Bearing for one end of a small worm shaft in a prosthetic finger.

Datum: the side of the aluminium wall that faces the worm.
- The wall is 2.2 mm thick, with a 4.00 mm hole.
- The shaft's journal is 3.00 mm, hardened and ground.
- The worm's hardened end face, 5.04 mm across, stands 0.55 mm from the wall.
- When the closed finger carries its greatest load, the worm stands still and pushes toward the wall with 910 N; the journal presses sideways with about 550 N.
- In motion the thrust is at most 160 N, for about a second at a time.
- Greased at assembly, with no later access.
- Nothing may stand out beyond the wall's far side.
- 720 a year.

The thrust sets the form. A plain sleeve would let the worm's end rub on the aluminium wall, so this is a flanged bush.

The flange fills the gap: 0.5 mm thick, which leaves 0.05 mm of end play on this side, and 5.2 mm across, so that it covers the worm's whole end face. Between that edge and the bore's lead-in about 10.7 mm² touch. At standstill this gives 910 / 10.7 = 85 MPa, and in motion 160 / 10.7 = 15 MPa. Phosphor bronze takes both with grease, and a plastic bush would creep under the first.

The sleeve is as long as the wall is thick, 2.2 mm, and turned to 4.02 mm for a light press. The bore is 3.03 mm, so 0.03 mm of play is left on the journal, less what the press closes. Small bevels of 0.2 mm start the bush in its hole and the shaft in the bore. It is one short job on the lathe, from bar.

The model, in build123d:

```python
"""Wide worm bush."""

from build123d import *

PRESS = 0.02
RUN = 0.03
BUSH_EDGE = 0.2
WORM_JOURNAL = 3
BUSH_D, BUSH_LENGTH, BUSH_FLANGE_D, BUSH_FLANGE = 4, 2.2, 5.2, 0.5


def turned(*profile, at=Plane.XY):
    """A body of revolution from its (radius, height) profile."""
    face = Face(Wire.make_polygon([(r, 0, z) for r, z in profile]))
    return Solid.revolve(face, 360, Axis.Z).moved(at.location)


bore = WORM_JOURNAL + RUN
d = BUSH_D
length = BUSH_LENGTH
flange_d = BUSH_FLANGE_D
flange = BUSH_FLANGE

r, lead = bore / 2, BUSH_EDGE
with BuildPart() as part:
    add(turned((r + lead, flange), (flange_d / 2, flange), (flange_d / 2, 0), ((d + PRESS) / 2, 0), ((d + PRESS) / 2, lead - length), ((d + PRESS) / 2 - lead, -length),
               (r + lead, -length), (r, lead - length), (r, flange - lead)))

result = part.part
```
